- Holds four rod antennas on the upper edge of a satellite's solar panel, and feeds them.
- It stands on a ceramic insulator 22 mm across, which has a live M10 stud 14 mm long. The insulator's top is the datum.
- The rods are 6061-T6 tubes of 9.525 mm with a 1.2 mm wall, 500 mm long.
- They lean outward by 30° and stand 90° apart, the first at 22° from the panel's edge. Their feet lie 8 mm from the axis and 44 mm above the datum.
- Rods, base and stud must conduct as one.
- At launch 8 g acts on the rods, about 3 N each. After that there is only vacuum, heat and cold.
- Eight a year.

The rods are welded in, so the base is 6061-T6 like them, and one piece makes the contact from stud to rods.

It is turned from bar. The foot is 22 mm across to match the insulator. Above it the body widens to 48 mm, where the four leaning holes need metal round them. The top slopes by 28°, so each hole breaks out almost square to the surface. That helps the drill to start and gives an even weld round the rod.

The holes are 9.6 mm, an easy fit for the tube, and about 15 mm deep. That is plenty for the load: 3 N on a leaning rod bends it with about 0.4 N m.

The M10 thread is 17 mm deep for a 14 mm stud, so the base seats on the washer under its foot before the stud reaches the end. Its drill stops 21.5 mm up, well below the rods' feet. Tumbling rounds the edges.

The thread does not set the rods' direction. Screwed home on the bare ceramic, the base can stop with them up to 45° from their 22°. So it is fitted with a laminated shim washer under its foot, 10.5 mm inside, 22 mm outside and 0.4 mm thick, peeled to suit in layers of 0.05 mm. At most 0.38 mm is needed, since a quarter turn on the 1.5 mm pitch brings the next rod round. One layer is worth 12° of turn, so the rods come within 6° of their place. The stud still reaches at least 13.6 mm into the base.

CAD program (build123d, mm):

```python
"""Crown base. The datum, the insulator's top, lies at z = 30."""

from build123d import *

X = Vector(1, 0, 0)
Z = Vector(0, 0, 1)
CUT = Mode.SUBTRACT
ON_FLOOR = (Align.CENTER, Align.CENTER, Align.MIN)
PITCH = {3: 0.5, 4: 0.7, 5: 0.8, 6: 1.0, 8: 1.25, 10: 1.5, 16: 2.0}
STUD = 10
STUD_L = 14
WHIP_HOLE = 9.6
VEE_ANTENNA, CROWN_ANTENNA = (830, 20, (80, 260), 110, 50), (500, 30, (22, 112, 202, 292), 90, 24)  # rod, lean, azimuths, z of the base's top, base radius
WHIP_SEAT = 16
WHIP_ROOT = 6
MOUNT_H = 30


def way(azimuth):
    return X.rotate(Axis.Z, azimuth)


def frame(origin, z_dir, x_dir=None):
    return Plane(origin=origin, x_dir=x_dir, z_dir=z_dir).location


def broken(points):
    """The outline with its chamfers cut."""
    out = []
    for before, here, after in zip([points[-1], *points], points, [*points[1:], points[0]]):
        corner = Vector(here[:2])
        out += [corner + (Vector(p[:2]) - corner).normalized() * here[2] for p in (before, after)] if len(here) > 2 else [corner]
    return [(p.X, p.Y) for p in out]


def section_of(points, plane=Plane.XZ):
    with BuildSketch(plane) as sketch:
        with BuildLine():
            Polyline(*broken(points), close=True)
        make_face()
    return sketch.sketch


def holes(d, spots, depth, into=-Z):
    with Locations(*(frame(spot, into) for spot in spots)):
        Cylinder(d / 2, depth, align=ON_FLOOR, mode=CUT)


def blind_threads(d, spots, depth, into=-Z):
    holes(d, spots, depth, into)
    holes(round(d - PITCH[d] + 0.01, 1), spots, depth + 3 * PITCH[d], into)


def whip_seats(antenna):
    """Where each rod's foot lies in its base, and its direction."""
    _, lean, azimuths, height, _ = antenna
    ways = [Z.rotate(Axis.Y, lean).rotate(Axis.Z, at) for at in azimuths]
    return [(way(at) * (WHIP_ROOT + 2) + Z * (height - WHIP_SEAT), along) for at, along in zip(azimuths, ways)]


def antenna_section(antenna):
    *_, height, radius = antenna
    foot = [(0, MOUNT_H), (11, MOUNT_H, 0.5), (11, height - 44)]
    if antenna == VEE_ANTENNA:
        return [*foot, (radius, height - 36), (radius, height - 12, 2), (20, height - 12), (20, height - 6), (8, height), (0, height)]
    return [*foot, (radius, height - 28), (radius, height - 7), (11, height), (0, height)]


antenna = CROWN_ANTENNA

with BuildPart() as part:
    revolve(section_of(antenna_section(antenna)), Axis.Z)
    for foot, along in whip_seats(antenna):
        holes(WHIP_HOLE, [foot], 40, along)
    blind_threads(STUD, [Z * MOUNT_H], STUD_L + 3, Z)  # a washer under the foot, peeled at fitting, sets the rods' direction

result = part.part
```
